- Rear top cover of a classroom rover, with an open cargo tray. x points forward from the rover's middle; z counts from 50 mm under the axles.
- Hull below: its rim is 179 wide, ends at x −227.6 and z 62, and must be overlapped from outside. Four hull posts end at z 80, at (−163, ±66) and (−200, ±54). Screws come up through them.
- Deck cover in front: butts at x −120, 185 wide at z 66 and 167 wide at its top, z 95.5.
- Controller on top: its rear feet stand over that joint, in a recess with its floor at z 94, which runs back to x −127.6 and is 96 wide.
- Rear wheels: a hub 14 across passes out under each side at x −118, z 50, and rocks up by 3. The hull's rim is notched for it from x −127.5 forward.
- Top: four through holes of 2.5, at (−147, ±75) and (−128, ±75).
- Tray: floor at z 90, at least 60 deep and 150 wide at its front, between x −156 and the tail. It carries 25 N, perhaps all at its middle.
- The cargo box has three notches, 8 wide, under its rear edge, at y −30, 0 and 30.
- Indoors, handled by pupils. 1,500 a year.

The shell must close the tail, look clean and carry 25 N. At 1,500 a year a mould pays, and ABS takes knocks.

The wall is 2.5 mm. With the load at the middle of the tray, between posts 132 mm apart, the floor sees 25 × 132 / 4 / (64 × 2.5² / 6) = 12 MPa, well within ABS.

The floor is 64 mm deep and 160 wide, narrowing toward the tail, and is sunk 7.5 mm below a raised rim, with sides that open by 3° so that the tool releases. Three lugs stand 1.2 mm above it for the box's notches.

Four posts, 6 mm across at the tip, come down to z 80 and stand directly on the hull's posts, so the cargo presses on plastic and not on screw threads. Their 2.3 mm pilot holes take 2.9 mm tapping screws, and no screw shows on top. The skirt reaches down to z 50 at the tail and hides the hull's rim. From x −132 forward its edge lies at z 61.5, to clear the wheel hubs, and laps the rim by only 0.5 mm, as far as the hull's notch at x −127.5; beyond that there is no rim to lap.

The part in CadQuery (millimetres):

```python
"""Tail shell. Only what lies behind x -120 is kept."""

import math
import cadquery as cq

DRAFT = 0.7
PILOT_L = 2.3
SIDES = (1, -1)


def tan(a):
    return math.tan(math.radians(a))


def both(*points):
    """Each point and its mirror image across the x axis."""
    return [(x, s * y) for x, y in points for s in SIDES]


def mirrored(*points):
    """A polygon that is symmetric about the x axis, from its upper half."""
    return [*points, *[(x, -y, *r) for x, y, *r in reversed(points)]]


def rect(x0, x1, y0, y1, r=0):
    return [(x0, y0, r), (x1, y0, r), (x1, y1, r), (x0, y1, r)]


def outline(points, z=0.0, inset=0.0, plane="XY"):
    """The wire round an anticlockwise polygon of (x, y) or (x, y, corner radius), moved in by inset."""
    points = [(*p, 0)[:3] for p in points]
    wire = cq.Workplane(plane).workplane(offset=z)
    for i, (x, y, r) in enumerate(points):
        before, after = points[i - 1], points[(i + 1) % len(points)]
        u = cq.Vector(x - before[0], y - before[1]).normalized()
        v = cq.Vector(after[0] - x, after[1] - y).normalized()
        turn = math.atan2(u.cross(v).z, u.dot(v))
        corner = cq.Vector(x, y) + (v - u) * (inset / math.sin(turn))
        if r:
            r = max(r - math.copysign(inset, turn * inset), 0.2) if inset else r
        start = corner - u * (r * math.tan(abs(turn) / 2))
        wire = wire.lineTo(start.x, start.y) if i else wire.moveTo(start.x, start.y)
        if r:
            middle = corner + (v - u).normalized() * (r / math.cos(turn / 2) - r)
            end = corner + v * (r * math.tan(abs(turn) / 2))
            wire = wire.threePointArc((middle.x, middle.y), (end.x, end.y))
    return wire.close()


def lofted(levels):
    """A ruled loft through (polygon, height, inset)."""
    return cq.Workplane(obj=cq.Solid.makeLoft([outline(*level).val() for level in levels], True))


def slab(points, z0, z1, draft, inset=0.0):
    """The polygon extruded from z0 to z1, narrowing by the draft angle on the way."""
    return lofted([(points, z0, inset), (points, z1, inset + abs(z1 - z0) * tan(draft))])


WALL = 2.5
COVE, ROOT = WALL / 2, WALL / 4  # radii in the corners between walls, and at the roots of small bosses
DECK_Z, TRAY_Z, RAIL_Z, TRAY_X = 95.5, 90, 97.5, -156
SPLIT_X = -120  # between deck shell and tail shell
FRONT = -100  # the body is drawn up to here, then cut off at the split
# height, half width, x of the corner, half width and x of the tail
BODY_ROWS = [(30, 93, -207.5, 62, -231), (66, 92.5, -207, 62, -230.5), (88, 85, -208, 61, -228),
             (92.5, 84, -208, 60.5, -227), (DECK_Z, 83.5, -208, 60, -226.5)]
TRAY = mirrored((TRAY_X, 83.5, 3.5), (-208, 83.5, 18), (-226.5, 60, 25))
TRAY_RIM = 3.4
CORE_SIDE = [(86.7, 75, 0), (82, 87.7, 40), (81.05, DECK_Z - WALL + 0.03, 0)]  # y, z, radius: just within the side wall and the deck
SEAM = [(-280, 50), (-150, 50), (-132, 61.5), (-104, 61.5)]
TOWER_Z = 80
TAIL_TOWERS = both((-163, 66), (-200, 54))
TAIL_HOLES = both((-147, 75), (-128, 75))
BOX_X = -87
BOX_L = 80
BOX_W = 95
BOX_SEAT = 94


def body_plan(half, corner, tail_y, tail):
    return mirrored((FRONT, half), (corner, half, 18), (tail, tail_y, 25))


def body_skin(t):
    """The white body's outside, moved in by t."""
    sink = (t, 0, 0.6 * t, 0.95 * t, t)
    across = (t, 1.03 * t, 1.03 * t, t, t)
    skin = lofted([(body_plan(*row[1:]), row[0] - dz, inset) for row, dz, inset in zip(BODY_ROWS, sink, across)])
    tray = slab(TRAY, TRAY_Z - t, 101, -3, TRAY_RIM - t)
    if not t:
        skin = skin.union(slab(TRAY, DECK_Z - 1, RAIL_Z, 3, 0.2))
        tray = tray.edges("<Z").fillet(COVE)
    box = rect(BOX_X - BOX_L / 2, BOX_X + BOX_L / 2, -BOX_W / 2, BOX_W / 2, 8)
    return skin.cut(tray).cut(slab(box, BOX_SEAT - t, 101, -5, -0.6 - t))


def body_room():
    """The inside of the white body. Two plain cores with rounded edges, which lie just within the walls, leave the coves under deck and tray."""
    t, low = WALL - 0.03, CORE_SIDE[0][1]
    floor, step = TRAY_Z - t, TRAY_X - TRAY_RIM + t

    def crease(edge):
        c = edge.Center()
        beside = abs(c.y) > 1 and (abs(c.z - floor) < 0.01 or abs(c.x - step) < 1)
        return beside or (c.z > DECK_Z - WALL and c.x < FRONT)

    side = CORE_SIDE + [(-y, z, r) for y, z, r in reversed(CORE_SIDE)]
    core = (
        outline(side, -240, plane="YZ")
        .extrude(FRONT + 10 + 240)
        .cut(slab(rect(-260, step, -120, 120), floor, 101, -3))
    )
    core = core.edges().filter(crease).fillet(COVE)

    _, half, corner, tail_y, tail = BODY_ROWS[2]
    tail_core = slab(mirrored((TRAY_X + 6, 88), (corner, half, 18), (tail, tail_y, 25)), floor, 82, -27, 3)
    tail_core = tail_core.edges(">Z").fillet(COVE)

    around = cq.Workplane(origin=(-235, -100, low + 2)).box(FRONT + 235, 200, 98 - low, centered=False)
    tail_around = cq.Workplane(origin=(-235, -100, 83)).box(TRAY_X - 4 + 235, 200, 17, centered=False)
    return body_skin(WALL).cut(around.cut(core)).cut(tail_around.cut(tail_core))


# All that lies below the white shell's lower edge
under_seam = cq.Workplane("XZ").polyline([*SEAM, (SEAM[-1][0], 0), (-280, 0)]).close().extrude(150, both=True)

shell = (
    body_skin(0)
    .cut(body_room())
    .cut(under_seam)
    .intersect(slab(rect(-250, SPLIT_X, -130, 130), 40, 110, 0.55, -0.1))
)

# Drafted posts that flare into the tray's underside
roof = TRAY_Z - WALL
foot = 6 / 2 + (roof - TOWER_Z) * tan(DRAFT)
boss = outline(
    [(0, TOWER_Z), (6 / 2, TOWER_Z), (foot, roof, ROOT), (foot + ROOT + 0.1, roof), (foot + ROOT + 0.1, roof + 0.5), (0, roof + 0.5)],
    plane="XZ",
).revolve(360, (0, 0), (0, 1))
for x, y in TAIL_TOWERS:
    shell = shell.union(boss.translate((x, y, 0)))

# Holes that core pins form: drafted, and PILOT_L across half way down
pilot_depth = 88 - TOWER_Z
shell = shell.cut(
    cq.Workplane(origin=(0, 0, TOWER_Z))
    .pushPoints(TAIL_TOWERS)
    .circle((PILOT_L + pilot_depth * tan(0.55)) / 2)
    .extrude(pilot_depth, taper=0.55)
)

for y in (-30, 0, 30):  # lugs that locate a cargo box
    shell = shell.union(slab(rect(-224.5, -221, y - 4, y + 4, 1), TRAY_Z - 1, TRAY_Z + 1.2, 5))

shell = shell.cut(cq.Workplane(origin=(0, 0, 90)).pushPoints(TAIL_HOLES).circle(2.5 / 2).extrude(10))

result = shell
```
